Job: first gear of the side-brush drive in a robot vacuum, on the shaft of a small motor. It runs for up to 100 minutes at a time, greased and enclosed.

Given:
- motor shaft 2.0 mm, with a knurl that stands 0.01 mm proud all round;
- mating wheel: nylon, 46 teeth, module 0.5, 20 degrees, profile shift −0.3, face 3.3 mm wide;
- centre distance 13.75 mm;
- a 6.5 mm hole in the gearbox lid round the shaft;
- 1.2 mN m at 4,400 rpm, 3 mN m stalled.

Yearly need: 150,000.

The centres leave 27.5 / 0.5 − 46 = 9 teeth. So few would be badly undercut, so I shift the profile by +0.3, which matches the wheel's −0.3 and keeps the centre distance.

The root circle is then 3.55 mm across, which leaves 0.78 mm of wall over the 2 mm bore. Plastic that thin, pressed on a knurl, would creep or split. Free-cutting brass holds the press fit and runs well against nylon. A blank is turned and reamed from bar, then hobbed.

Tooth load is small, 3 / 2.25 = 1.3 N at stall, so strength does not set the width. I make it 4 mm, to cover the wheel's 3.3 mm face even if the pinion is pressed on a little high or low. The tips measure 5.8 mm and pass the lid's hole.

The part in FreeCAD (millimetres):

```python
"""Side pinion."""

import FreeCAD as App
import Part
from FreeCAD import Vector
from math import acos, cos, degrees, pi, radians, sin, tan


def toward(length, angle):
    return Vector(length * cos(radians(angle)), length * sin(radians(angle)), 0)


SHIFT = 0.3
SIDE_STAGE = (0.5, 9, 46)


def gear_teeth(module, teeth, shift, backlash=0.0, phase=0.0):
    """Involute spur teeth, 20 degrees; with phase 0 a tooth lies on +x, with 0.5 a gap."""
    pitch_r, angle = module * teeth / 2, radians(20)
    base, root, tip = pitch_r * cos(angle), pitch_r + module * (shift - 1.25), pitch_r + module * (shift + 1)
    at_pitch = (module * (pi / 2 + 2 * shift * tan(angle)) - backlash) / (2 * pitch_r) + tan(angle) - angle
    half = lambda r: degrees(at_pitch - tan(acos(min(base / r, 1))) + acos(min(base / r, 1)))
    foot = max(base, root)
    middle = (foot + tip) / 2
    pitch = 360 / teeth
    spot = lambda r, flank, turn: toward(r, turn + flank * half(r))
    edges = []
    for i in range(teeth):
        turn = (i + phase) * pitch
        edges += [
            Part.LineSegment(spot(root, -1, turn), spot(foot, -1, turn)).toShape(),
            Part.Arc(spot(foot, -1, turn), spot(middle, -1, turn), spot(tip, -1, turn)).toShape(),
            Part.LineSegment(spot(tip, -1, turn), spot(tip, 1, turn)).toShape(),
            Part.Arc(spot(tip, 1, turn), spot(middle, 1, turn), spot(foot, 1, turn)).toShape(),
            Part.LineSegment(spot(foot, 1, turn), spot(root, 1, turn)).toShape(),
            Part.Arc(spot(root, 1, turn), toward(root, turn + pitch / 2), spot(root, -1, turn + pitch)).toShape(),
        ]
    return Part.Face(Part.Wire(edges))


def spur_pinion(module, teeth, z0, z1):
    profile = gear_teeth(module, teeth, SHIFT, 0.04 * module)
    return profile.translated(Vector(0, 0, z0)).extrude(Vector(0, 0, z1 - z0))


SIDE_PINION_W = 4
SIDE_BORE = 2

pinion = spur_pinion(*SIDE_STAGE[:2], 0, SIDE_PINION_W)
bore = Part.makeCylinder(SIDE_BORE / 2, 6, Vector(0, 0, -1))

result = pinion.cut(bore)
Part.show(result)
```
